A hydropneumatic cylinder relieves a robot's shoulder by pulling on a pin of the link arm. This end piece joins its piston rod to the bearing on that pin.

- Bearing: sealed spherical roller, outside Ø62, 25 wide, with a grease groove in the middle of its outer ring. It must be fixed in the part and greased from outside.
- Rod: Ø32, with an M24 × 1.5 stud 28 mm long, locked in its thread with adhesive. Its shoulder meets the part 70 mm from the bearing's centre.
- The link arm's face lies 30 mm from the bearing's mid-plane. A pin flange Ø60 stands 4 mm out of it, and round the flange a cast rim, Ø66 inside, stands 7 mm out. Beside the part the arm's flank rises about 50 mm from the pin's axis.
- Load: pull only, 41.5 kN at most, along the rod, many times a minute.
- The part turns on the pin through more than 100° as the arm swings.
- Dust, 0 to 55 °C; 400 a year.

The load is a pull that rises and falls with every cycle, so stresses are kept low and the steel is 42CrMo4.

The eye is Ø84 × 36 mm with a shank 42 wide, blended by 30 mm radii. Beside the bearing about 820 mm² remain, and 41.5 kN gives a mean of 51 MPa, or about 60 at the grease hole. The shank round its thread has 1,060 mm² and 39 MPa. A thickness of 36 leaves 8 mm to the pin's flange and 5 mm to the cast rim round it. The eye passes the arm's flank at about 8 mm. The grease nipple reaches 51.5 mm from the pin's axis, but with the lip toward the arm's face it never turns to the flank.

The bearing is pressed into a seat of Ø61.97 against a lip 5.5 mm thick. The thread is 30.5 mm deep, so the 28 mm stud seats on its shoulder before it bottoms. A drilled way behind an M6 grease nipple leads to the groove of the outer ring.

The outline is flat and the same through its thickness, so it is milled from flat bar. Seat and shank are finished on the same machine, which keeps the thread square to the bearing.

The part in FreeCAD (millimetres):

```python
"""Balancer eye."""

import math
import FreeCAD as App
import Part
from FreeCAD import Vector

RIGHT = App.Placement(Vector(0, 0, 0), App.Rotation(Vector(0, 1, 0), 90))
HERE = App.Placement()


def polar(radius, angle, z=0):
    turn = App.Placement(Vector(0, 0, 0), App.Rotation(Vector(0, 0, 1), angle))
    return turn * App.Placement(Vector(radius, 0, z), App.Rotation())


PITCH = {3: 0.5, 4: 0.7, 5: 0.8, 6: 1, 8: 1.25, 10: 1.5, 12: 1.75, 16: 2, 20: 2.5, 24: 3}
FINE = 1.5  # pitch of the rod's thread
TIGHT = 0.06
LEAD = 1
PIN_D = 30
EYE_D, EYE_THICK, EYE_BEARING = 84, 36, (PIN_D, 62, 25)  # the eye runs on a sealed spherical roller bearing, which follows the tilt of its pin
EYE_SHANK, EYE_LENGTH, STUD, STUD_LENGTH = 42, 70, 24, 28


def turned(at, profile):
    """A tool turned about the z axis of its place, from (radius, z) points."""
    points = [Vector(r, 0, z) for r, z in profile]
    face = Part.Face(Part.makePolygon(points + points[:1]))
    tool = face.revolve(Vector(0, 0, 0), Vector(0, 0, 1), 360)
    return tool.transformed(at.toMatrix())


def bored(at, d, depth):
    r = d / 2
    return turned(at, [(0, -depth), (r, -depth), (r, -LEAD), (r + LEAD, 0), (0, 0)])


def sunk(at, d, depth):
    r = d / 2
    return turned(at, [(0, -depth), (r, -depth), (r, 0), (0, 0)])


def tapped(at, d, depth, pitch=0, drill=0, angle=140):
    pitch = pitch or PITCH[d]
    drill = drill or depth + 3 * pitch
    r, core = d / 2, round(d - pitch, 2) / 2
    point = math.tan(math.radians(90 - angle / 2))
    return turned(at, [(0, -drill - core * point), (core, -drill), (core, -depth), (r, -depth), (r, 0), (0, 0)])


EYE_NIPPLE = polar(EYE_D / 2, -60) * RIGHT


def bearing_cuts(at=HERE):
    """The seat of an eye's bearing, and the lip behind it."""
    _, d, width = EYE_BEARING
    seat = at * App.Placement(Vector(0, 0, EYE_THICK / 2), App.Rotation())
    lip = at * App.Placement(Vector(0, 0, -width / 2), App.Rotation())
    return [bored(seat, d - TIGHT / 2, (EYE_THICK + width) / 2), sunk(lip, d - 5, (EYE_THICK - width) / 2 + 0.5)]


def grease_way(nipple):
    """It leads into the groove of the outer ring."""
    return tapped(nipple, 6, 8, drill=round(nipple.Base.Length - EYE_BEARING[1] / 2) + 3)


EYE_CUTS = [*bearing_cuts(), tapped(polar(EYE_LENGTH, 0) * RIGHT, STUD, STUD_LENGTH + 2.5, FINE, STUD_LENGTH + 5), grease_way(EYE_NIPPLE)]


def eye_outline():
    r, half, blend = EYE_D / 2, EYE_SHANK / 2, 30
    # the blend touches the round of the eye and the side of the shank
    y = half + blend
    x = math.sqrt((r + blend) ** 2 - y ** 2)
    centre = Vector(x, y, 0)
    on_eye = centre * (r / (r + blend))
    on_shank = Vector(x, half, 0)
    middle = centre + (on_eye + on_shank - centre * 2).normalize() * blend

    def below(p):
        return Vector(p.x, -p.y, 0)

    end = Vector(EYE_LENGTH, half, 0)
    edges = [
        Part.LineSegment(on_shank, end).toShape(),
        Part.LineSegment(end, below(end)).toShape(),
        Part.LineSegment(below(end), below(on_shank)).toShape(),
        Part.Arc(below(on_shank), below(middle), below(on_eye)).toShape(),
        Part.Arc(below(on_eye), Vector(-r, 0, 0), on_eye).toShape(),
        Part.Arc(on_eye, middle, on_shank).toShape(),
    ]
    return Part.Face(Part.Wire(edges))


part = eye_outline().extrude(Vector(0, 0, EYE_THICK))
part.translate(Vector(0, 0, -EYE_THICK / 2))
for tool in EYE_CUTS:
    part = part.cut(tool)

result = part.removeSplitter()
Part.show(result)
```
